We want a low cover that brings a sensor cable out of the plastic end cap of a motor and anchors it there.

Take as datum the midpoint between its two M2 screws, at the top of the squeezed rubber seal; z outward, y forward; mm. The cap's pad lies 1.6 below and spans x = ±10.7, y = −6.5 to 4.5; the cover must stay within it and below z = 10.

The screws stand at x = ±7, with 4.3 mm washers. Five thin cores come up through a 6 × 2.3 window at y = −3.7. The cable leaves forward: 5.0 jacket, axis at z = 2.8. On it sit a crimped hexagon ring, 6.4 across flats and 2.4 long, one corner up, and behind that the seal's rubber bush, 7.0 wide, 1.5 long, up to z = 6.5.

A tug or twist on the cable must stop at the cover. Expect coolant and warmth up to 90 °C. Yearly need: 20,000.

Only 10 mm of length is used along the cable, so front wall, ring, rib, bush and core room follow each other without gaps: 1.3 mm of wall, a 2.6 mm pocket, a 0.8 mm rib, then one chamber for bush and cores.

The pocket is 6.6 mm wide and keeps the hexagon from turning. The wall takes the pull and the rib the push. The chamber is 6.8 mm wide with its roof at 6.3, slightly less than the bush, so the rubber is squeezed.

All of it opens downward, so the cover is moulded in PBT-GF30 without slides. It is 7.6 mm high.

The body is 13.8 mm wide and would cover the inner half of each screw at ±7, so round scallops are cut into its sides for washers and driver, down to ears 2 mm thick. Feet under the ears stand on the pad, 1.6 mm down, and set the seal's squeeze however hard the screws are turned.

The part in build123d (millimetres):

```python
"""Encoder outlet."""

import math
from build123d import *

BASE = (Align.CENTER, Align.CENTER, Align.MIN)
M2_CLEAR = 2.3
MOULD_DRAFT, ROOT_R = 1.0, 0.4
BLOCK_EDGE = 0.6
BLOCK_WALL = 1.3
SEAL_T, SEAL_SQUEEZE, STOP_R = 2.0, 0.4, 2.0  # feet round the screws set the squeeze
SEAL_GAP = SEAL_T - SEAL_SQUEEZE
SIGNAL_SCREW = 7.0
SIGNAL_W, SIGNAL_H, SIGNAL_FRONT, SIGNAL_BACK = 19.4, 7.6, 4.0, 6.0
SIGNAL_EAR_H, SIGNAL_BODY, SIGNAL_SCALLOP = 2.0, 13.8, 2.5
SIGNAL_CABLE, SIGNAL_CABLE_H = 5.0, 2.8
GATE_MARK_D, GATE_MARK_Z, GATE_MARK_DEPTH = 2.2, 1.8, 0.1  # on the encoder outlet's back
BUSH_WALL = 0.9
SIGNAL_CRIMP_AF = 6.4
SIGNAL_CRIMP_L = 2.4
CRIMP_PLAY = 0.1
RIB_T = 0.8
SIGNAL_BUSH_Y = SIGNAL_FRONT - BLOCK_WALL - SIGNAL_CRIMP_L - 2 * CRIMP_PLAY - RIB_T


def mirrored(corners, about="x"):
    """Half an outline and its mirror image."""
    return corners + [(x, -y, r) if about == "x" else (-x, y, r) for x, y, r in reversed(corners)]


def rounded(corners):
    """A face through corners (x, y, radius), listed counter-clockwise."""
    with BuildSketch() as face:
        Polygon(*[c[:2] for c in corners], align=None)
        for radius in sorted({r for _, _, r in corners if r}):
            fillet([face.vertices().sort_by_distance((x, y, 0))[0] for x, y, r in corners if r == radius], radius)
    return face.sketch


def at_height(face, z):
    return Plane.XY.offset(z) * face


def drafted(face, z, height, angle):
    """The face, set at z and extruded up or down, with its sides drafted inward from there."""
    with BuildPart() as block:
        extrude(at_height(face, z), height, dir=(0, 0, 1))
        sides = block.faces() - block.faces().filter_by(Axis.Z)
        draft(sides, Plane.XY.offset(z), math.copysign(angle, height))
    return block.part


def block_room(face, roof):
    """The hollow under a block's roof."""
    with BuildPart() as room:
        add(drafted(face, 0, roof - BLOCK_WALL, MOULD_DRAFT))
        fillet(room.edges().group_by(Axis.Z)[-1], ROOT_R)
    return room.part


def crimp_face(front, flats, length):
    """The crimp ring's pocket, behind a block's front wall."""
    with BuildSketch() as face:
        with Locations((0, front - BLOCK_WALL)):
            RectangleRounded(flats + 2 * CRIMP_PLAY, length + 2 * CRIMP_PLAY, 2 * CRIMP_PLAY, align=(Align.CENTER, Align.MAX))
    return face.sketch


def crimp_pocket(front, flats, length, cable_h):
    return drafted(crimp_face(front, flats, length), 0, cable_h + flats / math.sqrt(3), MOULD_DRAFT / 2)


def stop_faces(footprint, screw, back, play=0.0):
    """A block's two feet, from back behind its screws and out to its edge."""
    with BuildSketch() as faces:
        with Locations((screw - STOP_R - play, STOP_R + play)):
            Rectangle(screw, STOP_R + back + 2 * play, align=(Align.MIN, Align.MAX))
        mirror(about=Plane.YZ)
        add(footprint, mode=Mode.INTERSECT)
    return faces.sketch


def cable_notch(front, cable, height):
    """The open-bottomed notch in a block's front wall and rib."""
    with BuildSketch(Plane.XZ.offset(-front)) as face:
        with Locations((0, height)):
            Circle(cable / 2 + 0.1)
        Polygon((-cable / 2 - 0.3, 0), (cable / 2 + 0.3, 0), (cable / 2 + 0.1, height), (-cable / 2 - 0.1, height), align=None)
    return face.sketch


def signal_footprint():
    return rounded(mirrored([(SIGNAL_BODY / 2, -SIGNAL_BACK, 0.8), (SIGNAL_W / 2, -SIGNAL_SCALLOP, 1), (SIGNAL_W / 2, SIGNAL_FRONT, 1)], "y"))


def signal_room_face():
    half = SIGNAL_CABLE / 2 + BUSH_WALL
    return rounded(mirrored([(half, BLOCK_WALL - SIGNAL_BACK, 0.8), (half, SIGNAL_BUSH_Y, 0.7)], "y"))


with BuildPart() as block:
    tall = rounded(mirrored([(SIGNAL_BODY / 2, -SIGNAL_BACK, 0.8), (SIGNAL_BODY / 2, SIGNAL_FRONT, 0.8)], "y"))
    add(drafted(tall, 0, SIGNAL_H, MOULD_DRAFT))
    fillet(block.edges().group_by(Axis.Z)[-1], BLOCK_EDGE)
    add(drafted(signal_footprint(), 0, SIGNAL_EAR_H, MOULD_DRAFT))
    add(block_room(signal_room_face(), SIGNAL_H), mode=Mode.SUBTRACT)
    add(crimp_pocket(SIGNAL_FRONT, SIGNAL_CRIMP_AF, SIGNAL_CRIMP_L, SIGNAL_CABLE_H), mode=Mode.SUBTRACT)
    extrude(cable_notch(SIGNAL_FRONT, SIGNAL_CABLE, SIGNAL_CABLE_H), SIGNAL_FRONT - SIGNAL_BUSH_Y + RIB_T, mode=Mode.SUBTRACT)
    with Locations(Pos(0, -SIGNAL_BACK, GATE_MARK_Z) * Rot(90, 0, 0)):
        Hole(GATE_MARK_D / 2, GATE_MARK_DEPTH)
    extrude(stop_faces(signal_footprint(), SIGNAL_SCREW, STOP_R), SEAL_GAP, dir=(0, 0, -1))
    with Locations((-SIGNAL_SCREW, 0, -SEAL_GAP), (SIGNAL_SCREW, 0, -SEAL_GAP)):
        Cone(M2_CLEAR / 2, M2_CLEAR / 2 + 0.05, SEAL_GAP + SIGNAL_EAR_H, align=BASE, mode=Mode.SUBTRACT)
        with Locations((0, 0, SEAL_GAP + SIGNAL_EAR_H)):
            Cone(SIGNAL_SCALLOP - 0.15, SIGNAL_SCALLOP, SIGNAL_H, align=BASE, mode=Mode.SUBTRACT)

result = block.part
```
